Upper housing of a 0.6 kg round floor robot, used indoors and lifted by hand (6 N). Millimetres from the body's axis and the floor; x forward.

- Lower shell: rim at z 44, radius 115, but 107.6 ahead of x -10. Screw posts at (93, ±35), (-20, ±104.5), (-101, ±25), seats z 38.
- Lid: top z 56, 2 thick, 152 wide at x 36.4, narrowing 7° a side rearward. Hinge pins 2 across at x 31.4, z 51.8, y ±66 to ±80, in lugs 5 wide at y ±72.5. Sprung catch 9 wide at x -100, hooking at z 40.5.
- Lift-out bin: front x 26.1, rear radius 94.6, sides 5.4 inside the lid's, underside z 24.6. Gaskets pass below it: 12.5 x 66 at x 19.25, and 65.6 round at x -36.
- Button 18 x 24.5 at x 60.3.
- Front band: four 4.8 bosses, radius 103, ±14° and ±72°, ending at z 48.
- Pulleys at (53, ±68), top z 50.2, must not rise.
- Exhaust grille at 150.5°, inner radius 113.2, must not tip inward.
- 200,000 a year.

At this volume one ABS moulding can be deck, bin well and hinge together. Walls are 1.8 mm. The well hangs from the lid's ledge at z 53 and has a 1.6 mm floor, so most spilled dust stays away from the mechanism. Its two openings clear the gaskets by 0.4 and 0.7 mm.

Everything is drawn straight up and down. Each hinge pin lies on a shelf on one side of the lid's lug and under a saddle on the other, so no side core is needed. The slots for lugs and catch go right through, and the two mould halves meet in them.

Six bosses reach down to z 38 and take the screws from below, out of sight. The button's collar stands about 0.5 mm clear all round. Two pegs end 0.3 mm above the pulleys and keep them in place. A small tab behind the grille stops it from tipping in. The catch hooks under a strike with a sloped lead-in, so the lid shuts with a push.

The part in CadQuery (millimetres):

```python
"""Top shell."""

import math
import cadquery as cq

SIDES = (1, -1)  # left, right


def polar(r, angle):
    return r * math.cos(math.radians(angle)), r * math.sin(math.radians(angle))


WALL = 1.8  # shells
THIN = 1.5  # inner pieces
DRAFT = 1
FINE_DRAFT = 0.6  # ribs, bores and cores
LEAD_IN = 0.3
BODY_R = 115
DECK_R = 106
FRONT_R = 107.6  # the body steps in behind the bumper
STEP_X = -10
WAIST_Z = 44  # seam between chassis and top shell
STEP_Z = 53
DECK_Z = 56
DECK_FRONT_X, DECK_FRONT_R = -7, 95.5  # the deck's front edge
DECK_CORNER = (-2, 95.4)
GROOVE_OFF, GROOVE_W, GROOVE_DEEP = 4.6, 6, 1.6  # middle from the lid's edge
BUMPER_SCREWS = [polar(103, a) for a in (-72, -14, 14, 72)]
BUMPER_SEAT_Z = 48
SEAM_X, LID_HALF, LID_TAPER = 36.4, 76, 7
LID_GAP = 0.6
LEDGE_Z = 53
HINGE_X, HINGE_Z = 31.4, 51.8
LUG_Y = 72.5
LUG_W = 5
HINGE_PIN_Y, HINGE_PIN_L = 66, 14
NOTCH_X, NOTCH_W, NOTCH_Z = -102, 32, 49.5
CATCH_W = 9
CATCH_Z = 40.5
CATCH_X = NOTCH_X + WALL + 0.25
STRIKE_LEAD = (1.2, 2)  # wide and deep
BUTTON_X, BUTTON_SIZE, BUTTON_R = 60.3, (18, 24.5), 3.5
COLLAR_Z = 51
COLLAR_GAP = 0.6
CLEAR, SCREW_BOSS = 2.6, 4.8  # for the small screw
SHELL_PILOT = 2.1
SHELL_BOSS = 5.4
SHELL_POSTS = [(x, s * y) for x, y in ((93, 35), (-20, 104.5), (-101, 25)) for s in SIDES]
POST_Z = 38  # the top shell's bosses stand on the chassis here
PIN_D = 2
BRUSH_X = 53
BRUSH_Y = 68
PULLEY_Z = (46.6, 50.2)
FAN_AT = (-36, 0)
CONE_R = 29
GRILLE_ANGLE = 150.5
INTAKE_X, INTAKE_L, INTAKE_W = 16, 60, (4.5, 6.5)  # rear face; width at the ends and in the middle
GASKET_W = 3
BIN_FRONT_X = 26.5
BIN_R = 95
BIN_LEDGE = 5
BIN_CORNER = 8
BIN_Z = 24.6
GASKET_R = CONE_R + 0.8


def tapered(sketch, z0, z1, angle=DRAFT):
    """The sketch at z0, drawn to z1 and narrowing on the way by the draft angle."""
    return cq.Workplane("XY", origin=(0, 0, z0)).placeSketch(sketch).extrude(z1 - z0, taper=angle)


def peg(d, z0, z1, angle=DRAFT, at=(0, 0)):
    """A round boss or core of diameter d at z0 that narrows toward z1."""
    start, way, high = cq.Vector(*at, z0), cq.Vector(0, 0, math.copysign(1, z1 - z0)), abs(z1 - z0)
    if not angle:
        return cq.Workplane(obj=cq.Solid.makeCylinder(d / 2, high, start, way))
    return cq.Workplane(obj=cq.Solid.makeCone(d / 2, d / 2 - high * math.tan(math.radians(angle)), high, start, way))


def pilot(d, z0, z1):
    """The cored hole in which a tapping screw cuts its thread, with a lead-in at its mouth, z0."""
    end_r = d / 2 - abs(z1 - z0) * math.tan(math.radians(FINE_DRAFT))
    return (
        cq.Workplane("XZ")
        .polyline([(0, z0), (d / 2 + LEAD_IN, z0), (d / 2, z0 + math.copysign(LEAD_IN, z1 - z0)), (end_r, z1), (0, z1)])
        .close()
        .revolve(360, (0, 0, 0), (0, 1, 0))
    )


def polygon(*corners):
    return cq.Sketch().polygon([*corners, corners[0]])


def oblong(x0, x1, y0, y1, r=0):
    outline = cq.Sketch().push([((x0 + x1) / 2, (y0 + y1) / 2)]).rect(abs(x1 - x0), abs(y1 - y0)).reset()
    return outline.vertices().fillet(r).reset() if r else outline


def slab(x0, x1, y0, y1, z0, z1, angle=0, r=0):
    return tapered(oblong(x0, x1, y0, y1, r), z0, z1, angle)


def across(y0, y1, *profile):
    """A profile of (x, z) corners, drawn along y."""
    return cq.Workplane("XZ", origin=(0, y0, 0)).polyline(list(profile)).close().extrude(y0 - y1)


BRUSHES = [(BRUSH_X, s * BRUSH_Y) for s in SIDES]


def lid_half(x):
    return LID_HALF - (SEAM_X - x) * math.tan(math.radians(LID_TAPER))


def lid_plan(grow, front):
    return polygon(
        (front, -lid_half(front) - grow),
        (front, lid_half(front) + grow),
        (-125, lid_half(-125) + grow),
        (-125, -lid_half(-125) - grow),
    )


def well_plan(inset=0):
    """The mouth of the bin well, less inset."""
    return (
        lid_plan(-BIN_LEDGE - inset, BIN_FRONT_X - inset)
        .circle(BIN_R - inset, mode="i")
        .vertices("<X")
        .fillet(BIN_CORNER - inset)
        .reset()
        .vertices(">X")
        .fillet(BIN_CORNER - inset)
        .reset()
    )


def intake_gasket_plan(grow=0):
    wide = GASKET_W + grow
    return oblong(INTAKE_X - wide, INTAKE_X + INTAKE_W[1] + wide, -INTAKE_L / 2 - wide, INTAKE_L / 2 + wide, 2 + grow)


def button_plan(grow=0):
    long, wide = (size / 2 + grow for size in BUTTON_SIZE)
    return oblong(-long, long, -wide, wide, BUTTON_R + grow)


def top_body(inset=0):
    """The top shell as one solid, or with inset the room under it."""
    slant = inset * math.hypot(1, (BODY_R - DECK_R) / (DECK_Z - WAIST_Z))
    top = DECK_Z - inset
    edge = BODY_R - slant - (BODY_R - DECK_R) * (top - WAIST_Z) / (DECK_Z - WAIST_Z)
    body = (
        cq.Workplane(obj=cq.Solid.makeCone(BODY_R - slant, edge, top - WAIST_Z, cq.Vector(0, 0, WAIST_Z)))
        .faces(">Z")
        .edges()
        .fillet(3 - inset)
    )

    # the rear part ends at the step, with a slanted corner up to the deck's front edge
    x, y = DECK_CORNER[0] - inset, DECK_CORNER[1]
    back_x, back_y = 2 * (STEP_X - inset) - x, 2 * (DECK_R + 0.5) - y
    corner = polygon((x, -y), (x, y), (back_x, back_y), (back_x, -back_y))
    rear = slab(-130, STEP_X - inset, -130, 130, WAIST_Z, DECK_Z + 1, DRAFT).union(tapered(corner, WAIST_Z, DECK_Z + 1))

    front = peg(2 * (FRONT_R - inset), WAIST_Z, STEP_Z - inset).intersect(
        slab(STEP_X - 3, 130, -130, 130, WAIST_Z, DECK_Z)
    )
    deck = peg(2 * (DECK_FRONT_R - inset) + 0.4, WAIST_Z, top, at=(DECK_FRONT_X, 0))
    return body.intersect(rear).union(front).union(deck)


def groove(wide, deep):
    """A round-bottomed groove along the lid's left edge."""
    start = (SEAM_X, LID_HALF + GROOVE_OFF, DECK_Z)
    return (
        cq.Workplane(cq.Plane(start, (*polar(1, 90 + LID_TAPER), 0), (*polar(1, LID_TAPER), 0)))
        .workplane(offset=8)
        .moveTo(-wide / 2, 0)
        .threePointArc((0, -deep), (wide / 2, 0))
        .lineTo(wide / 2, 1)
        .lineTo(-wide / 2, 1)
        .close()
        .extrude(-135)
    )


def hinge_slot():
    """The opening in which the lid's front edge and lugs swing."""
    front, outer, inner = SEAM_X + LID_GAP, LID_HALF + LID_GAP, LUG_Y - LUG_W / 2 - 0.3
    way_in = HINGE_PIN_Y - HINGE_PIN_L - 1.5  # the pins are pushed in from here
    slot = slab(HINGE_X + 0.8, front, -outer, outer, DECK_Z, WAIST_Z + 2, FINE_DRAFT)
    for s in SIDES:
        slot = slot.union(slab(HINGE_X - 3.2, front - 1, s * inner, s * outer, DECK_Z, WAIST_Z + 2, FINE_DRAFT))
        slot = slot.union(slab(HINGE_X - 1.4, front - 1, s * way_in, s * HINGE_PIN_Y, DECK_Z, WAIST_Z + 2, FINE_DRAFT))
    return slot


def finger_notch():
    notch = slab(-125, NOTCH_X, -NOTCH_W / 2, NOTCH_W / 2, LEDGE_Z, NOTCH_Z, 15, 4)
    return notch.faces("<Z").edges().fillet(2.5)


def catch_slot():
    return slab(NOTCH_X + WALL, -BIN_R - WALL - 0.1, -CATCH_W / 2 - 1, CATCH_W / 2 + 1, LEDGE_Z, CATCH_Z, FINE_DRAFT)


under = LEDGE_Z - WALL

# the inside, less all that hangs in it
backing = groove(GROOVE_W + 3.4, GROOVE_DEEP + 1.3).intersect(peg(2 * DECK_FRONT_R + 20, WAIST_Z, DECK_Z, 0))
room = (
    top_body(WALL)
    .cut(tapered(lid_plan(LID_GAP + WALL, SEAM_X - 2), DECK_Z, under))
    .cut(backing)
    .cut(backing.mirror("XZ"))
    .cut(slab(-125, NOTCH_X + WALL + 0.1, -NOTCH_W / 2 - WALL, NOTCH_W / 2 + WALL, LEDGE_Z, NOTCH_Z - WALL, DRAFT, 3))
)
for at in BUMPER_SCREWS:
    room = room.cut(peg(SCREW_BOSS + 3.4, STEP_Z, BUMPER_SEAT_Z - THIN, at=at))
for s in SIDES:  # each hinge pin lies on a shelf inside the lug and under a saddle outside it
    room = room.cut(
        slab(BIN_FRONT_X - 5, HINGE_X + 1.5, s * (HINGE_PIN_Y + 0.1), s * (LUG_Y - LUG_W / 2), LEDGE_Z, HINGE_Z - 2.6)
    )
    room = room.cut(
        slab(HINGE_X - 2.8, HINGE_X + 2.8, s * LID_HALF, s * (HINGE_PIN_Y + HINGE_PIN_L + 0.5), DECK_Z, HINGE_Z - 1.4)
    )

shell = (
    top_body()
    .cut(room)
    .union(tapered(well_plan(-WALL), LEDGE_Z, BIN_Z - 1.6))
    # strike of the catch
    .union(slab(NOTCH_X, CATCH_X + 0.2, -CATCH_W / 2 - 0.8, CATCH_W / 2 + 0.8, LEDGE_Z, CATCH_Z, FINE_DRAFT))
)
for at in SHELL_POSTS:
    shell = shell.union(peg(SHELL_BOSS + 0.3, WAIST_Z + 7.6, POST_Z, FINE_DRAFT, at))
for at in SHELL_POSTS[2:4]:
    shell = shell.union(peg(SHELL_BOSS + 0.3, WAIST_Z + 7.6, DECK_Z - 0.5, -FINE_DRAFT, at).intersect(top_body(0.6)))
for x, y in SHELL_POSTS:
    end = under + (2.3 if abs(y) > LID_HALF else -0.5)
    shell = shell.cut(pilot(SHELL_PILOT, POST_Z, end).translate((x, y, 0)))

# lid recess, grooves, finger notch and the slot of the catch
flute = (
    groove(GROOVE_W, GROOVE_DEEP)
    .intersect(peg(2 * DECK_R - 6, WAIST_Z, DECK_Z + 1, 0))
    .intersect(peg(2 * DECK_R - 4, WAIST_Z, DECK_Z + 1, 0, (DECK_FRONT_X - 14, 0)))
)
strike, (wide, deep) = NOTCH_X + WALL, STRIKE_LEAD
shell = (
    shell.cut(tapered(lid_plan(LID_GAP, SEAM_X - 2), DECK_Z, LEDGE_Z))
    .cut(flute)
    .cut(flute.mirror("XZ"))
    .cut(finger_notch())
    .cut(catch_slot())
    .cut(
        across(
            -CATCH_W / 2 - 0.9,
            CATCH_W / 2 + 0.9,
            (strike - wide, LEDGE_Z),
            (strike + 0.1, LEDGE_Z - deep),
            (strike + 0.1, LEDGE_Z),
        )
    )
)

# bin well with its two air ports
shell = (
    shell.cut(tapered(well_plan(), LEDGE_Z, BIN_Z))
    .cut(tapered(intake_gasket_plan(0.4), BIN_Z - 1.6, BIN_Z, 0))
    .cut(peg(2 * (GASKET_R + GASKET_W + 0.7), BIN_Z - 1.6, BIN_Z, 0, FAN_AT))
)

# hinge
edge, r = SEAM_X + LID_GAP, PIN_D / 2 + 0.05
ledge = HINGE_PIN_Y - HINGE_PIN_L  # its corner is cut back inside the lid's swing
shell = (
    shell.cut(hinge_slot())
    .cut(
        across(
            -LID_HALF - 0.5,
            LID_HALF + 0.5,
            (edge - 0.1, DECK_Z - 0.8),
            (edge - 0.1, DECK_Z - 2),
            (edge + 0.7, DECK_Z - 2),
        )
    )
    .cut(across(-ledge, ledge, (HINGE_X - 0.8, LEDGE_Z), (HINGE_X + 0.9, HINGE_Z), (HINGE_X + 0.9, LEDGE_Z)))
)
for s in SIDES:
    pin = cq.Workplane("XZ", origin=(HINGE_X, s * LID_HALF, HINGE_Z)).circle(r).extrude(-s * 6)
    shell = (
        shell.cut(slab(HINGE_X - r, HINGE_X + 2, s * (HINGE_PIN_Y - 0.5), s * LUG_Y, LEDGE_Z, HINGE_Z - r))
        .cut(pin)
        .cut(slab(HINGE_X - r, HINGE_X + r, s * LID_HALF, s * (LID_HALF + 6), HINGE_Z - 2, HINGE_Z))
    )

# button collar with its bevelled surround; it stands clear of the button, which the switch guides
button_at = (BUTTON_X, 0, 0)
shell = (
    shell.union(tapered(button_plan(COLLAR_GAP + THIN), DECK_Z - WALL, COLLAR_Z).translate(button_at))
    .cut(tapered(button_plan(COLLAR_GAP), COLLAR_Z, DECK_Z, FINE_DRAFT).translate(button_at))
    .cut(tapered(button_plan(COLLAR_GAP + 0.6), COLLAR_Z, COLLAR_Z + 1.2, 30).translate(button_at))  # lead-in
    .cut(tapered(button_plan(1.6), DECK_Z, DECK_Z - 1, 55).translate(button_at))
)

# sockets for the bumper's bosses, pegs that keep the pulleys down, and a tab behind the grille
for at in BUMPER_SCREWS:
    shell = shell.cut(peg(SCREW_BOSS + 0.45, STEP_Z, BUMPER_SEAT_Z, at=at))
    shell = shell.cut(peg(CLEAR, BUMPER_SEAT_Z - THIN, BUMPER_SEAT_Z, 0, at))
for x, y in BRUSHES:
    shell = shell.union(peg(2.4, DECK_Z - WALL, PULLEY_Z[1] + 0.3, at=(x - 3, y)))
tab = slab(BODY_R - WALL - 1.6, BODY_R - WALL - 0.2, -4, 4, WAIST_Z + 2.6, WAIST_Z - 2.5, FINE_DRAFT)
shell = shell.union(tab.rotate((0, 0, 0), (0, 0, 1), GRILLE_ANGLE))

result = shell
```
